This plate carries a robot's neck and the covers round it. From the neck's axis, x across and y to the rear, four M6 posts stand below at (±125, -55) and (±125, 160) mm. The neck housing has a 44 mm spigot and M3 screws on a 51 mm circle at 30°, 150° and 270°; a servo hangs below, output at (0, 45) with a 20 mm disc that rises 2.5 into the plate, M3 screws at (±8, 63) and (±8, 75). M4 screws come down at (±174, -85), (±174, 110), (±56, 118), (±56, 166), (±22, -132) and (±60, -100); two posts that stop the neck's turning have M4 studs at (±44.1, -27.6). Switch bodies pass at (0, 142), 20 wide, and (±38, 142), 14 wide, screwdrivers at (±31, ±18), leads at (0, -70) and (±130, 30). A computer and a circuit board below need reaching, one on each side, between x = 70 and 160. The head may be pushed with 50 N, 240 above; 500 a year.

Nearly everything here is a hole in one plane, so a flat laser-cut plate does the job, and its hole pattern keeps neck and covers in line.

I choose 4 mm aluminium 5052. It is light, high up in the robot, and thick enough to be tapped directly: M4 gets 4 / 0.7 = 5.7 turns and M3 gets 8, so there are no loose nuts to lose in a repair. The push makes 50 × 0.24 = 12 N m, spread to posts 250 and 215 mm apart.

The neck's spigot sits in a 44.2 mm hole. Two windows, 90 x 125 mm with 15 mm corners, let a hand reach the plugs below and pass the antenna leads. The switches get 36 and 23 mm holes, and the screwdrivers 8 mm. The plate is 368 mm wide; in front only a 64 mm tongue reaches to y = -140, for the two foremost screws.

The part in FreeCAD (millimetres):

```python
"""Neck deck."""

import math
import FreeCAD as App
import Part
from FreeCAD import Vector

WELL_Y = 142
BUTTON_X = 38
COVER_SCREWS = [(x, WELL_Y + y) for x in (-56, 56) for y in (-24, 24)]
FRONT_WELLS = [(-22, -132), (22, -132)]  # the two foremost cover screws
SURROUND_SCREWS = [(x, y) for x in (-174, 174) for y in (-85, 110)]
PAN_SWING = 45
ROOF_T = 4
NECK_POSTS = [(x, y) for x in (-125, 125) for y in (-55, 160)]
LEAD_HOLE = 14
READER_WAY = (0, -70)
PAN_TEETH = 60
PINION_TEETH = 30
MODULE = 1
PAN_CENTRES = MODULE * (PAN_TEETH + PINION_TEETH) / 2
PAN_PCD = 51
PAN_STOP_R = 52
PAN_STOP_ANGLE = PAN_SWING + 13
SERVO_HOLES = [(x, y) for x in (-8, 8) for y in (18, 30)]  # across, and back from the output
PILLAR_X = 31
PILLAR_SCREW_Y = 18
CHEST_FLANGE = (60, -100)
CLEAR = {3: 3.4, 4: 4.5, 5: 5.5, 6: 6.6, 10: 11}  # ISO 273 medium


def sin(angle):
    return math.sin(math.radians(angle))


def cos(angle):
    return math.cos(math.radians(angle))


def polar(r, angle, about=(0, 0)):
    return about[0] + r * cos(angle), about[1] + r * sin(angle)


def four(x, y, about=(0, 0)):
    return [(about[0] + i * x, about[1] + j * y) for i in (-1, 1) for j in (-1, 1)]


def rounded(points):
    """A face inside corners (u, v, radius)."""
    runs = []
    for before, corner, after in zip(points[-1:] + points[:-1], points, points[1:] + points[:1]):
        at = Vector(corner[0], corner[1], 0)
        a = (Vector(before[0], before[1], 0) - at).normalize()
        b = (Vector(after[0], after[1], 0) - at).normalize()
        half = a.getAngle(b) / 2
        r = corner[2]
        middle = at + (a + b).normalize() * (r / math.sin(half) - r)
        runs.append([at + a * (r / math.tan(half)), middle, at + b * (r / math.tan(half))])
    edges = []
    for run, following in zip(runs, runs[1:] + runs[:1]):
        edges.append(Part.Arc(*run).toShape())
        if (run[-1] - following[0]).Length > 1e-6:
            edges.append(Part.makeLine(run[-1], following[0]))
    return Part.Face(Part.Wire(edges))


def oblong(x0, x1, y0, y1, r):
    return rounded([(x0, y0, r), (x1, y0, r), (x1, y1, r), (x0, y1, r)])


def pierce(d, points):
    """Cylinders that cut round holes through the plate."""
    return [Part.makeCylinder(d / 2, ROOF_T + 2, Vector(x, y, -1)) for x, y in points]


def both(points):
    """The points of the left side, then those of the right."""
    return [(s * p[0], *p[1:]) for s in (-1, 1) for p in points]


PAN_SCREWS = [polar(PAN_PCD / 2, a) for a in (30, 150, 270)]
PAN_SERVO_SCREWS = [(x, PAN_CENTRES + y) for x, y in SERVO_HOLES]
PAN_STOPS = both([polar(PAN_STOP_R, 270 + PAN_STOP_ANGLE)])
PILLAR_SCREWS = four(PILLAR_X, PILLAR_SCREW_Y)


def make_neck_deck():
    half = [(32, -140, 6), (32, -112, 6), (184, -112, 10), (184, 126, 10), (140, 184, 10)]
    outline = rounded(half + [(-x, y, r) for x, y, r in reversed(half)])
    plate = outline.extrude(Vector(0, 0, ROOF_T))
    tools = [oblong(x - 45, x + 45, -30, 95, 15).extrude(Vector(0, 0, ROOF_T)) for x in (-115, 115)]
    tools += pierce(44.2, [(0, 0)])
    tools += pierce(23, [(0, PAN_CENTRES), *both([(BUTTON_X, WELL_Y)])])
    tools += pierce(36, [(0, WELL_Y)])
    tools += pierce(LEAD_HOLE, [READER_WAY])
    tools += pierce(CLEAR[6], NECK_POSTS)
    tools += pierce(CLEAR[3], PAN_SERVO_SCREWS)
    tools += pierce(8, PILLAR_SCREWS)  # a driver reaches them
    tools += pierce(4, SURROUND_SCREWS + COVER_SCREWS + FRONT_WELLS + both([CHEST_FLANGE]) + PAN_STOPS)
    tools += pierce(3, PAN_SCREWS)
    return plate.cut(tools)


result = make_neck_deck()
Part.show(result)
```
